A linear actuator raises the boom of a washing robot. Its lower eye is pinned between a pair of lugs on the front of the mast; design the lug.

Interfaces, from the mast's axis:
- Mast: stainless tube, 76 mm outside diameter.
- Pin: 12 mm, level and across the machine, 56 mm ahead of the axis. It is made for 30 mm over the outsides of the pair.
- Actuator eye: 17.4 mm wide, 13 mm radius, and it must turn freely.
- The actuator swings from 53° below level to 57° above.

Load: up to 10 kN of thrust at stall, shared by the two lugs.

Two lugs per machine, 200 a year, exposed to slurry and the jet.

At stall each lug takes 5 kN, and over the actuator's swing most of it can point up or down the mast. So the lug needs a tall root more than a long nose.

It is laser-cut from 6 mm stainless 304 and welded to the tube. Two of them within the pin's 30 mm leave an 18 mm gap, 0.3 mm a side round the eye. The pin's hole is 12.3 mm; 5 kN on 12 × 6 mm is 69 MPa.

The root is 70 mm high. With the actuator at 57°, 4.2 kN acts along the mast at 19 mm from the root: 80 Nm on 4,900 mm³, or 16 MPa. From there the plate tapers to a rounded nose 15 mm beyond the pin's centre.

The root's straight edge touches the round tube at the lug's inner face. At the outer face it stands 2 mm off, which gives the weld a groove to fill.

The model, in CadQuery:

```python
"""Lift lug, drawn in the machine's side view: x = 0 is the mast's axis and -x the front,
y is the height above the floor, with the pin at 1188, and the plate's thickness lies along z."""

import math
import cadquery as cq

PIN_D, PIN_GRIP = 12, 30
MAST_D = 76
LUG_T = 6
LIFT_BASE = (-56, 1188)
LIFT_ROOT = 35


def make_lift_lug():
    (x, z), root = LIFT_BASE, -math.sqrt((MAST_D / 2) ** 2 - (PIN_GRIP / 2 - LUG_T) ** 2)
    return (
        cq.Workplane("XY")
        .polyline([(root, z - LIFT_ROOT), (root, z + LIFT_ROOT), (x - 15, z + 13), (x - 15, z - 13)])
        .close()
        .extrude(LUG_T)
        .edges("|Z and <X")
        .fillet(12)
        .pushPoints([LIFT_BASE])
        .circle((PIN_D + 0.3) / 2)
        .cutThruAll()
    )


result = make_lift_lug()
```
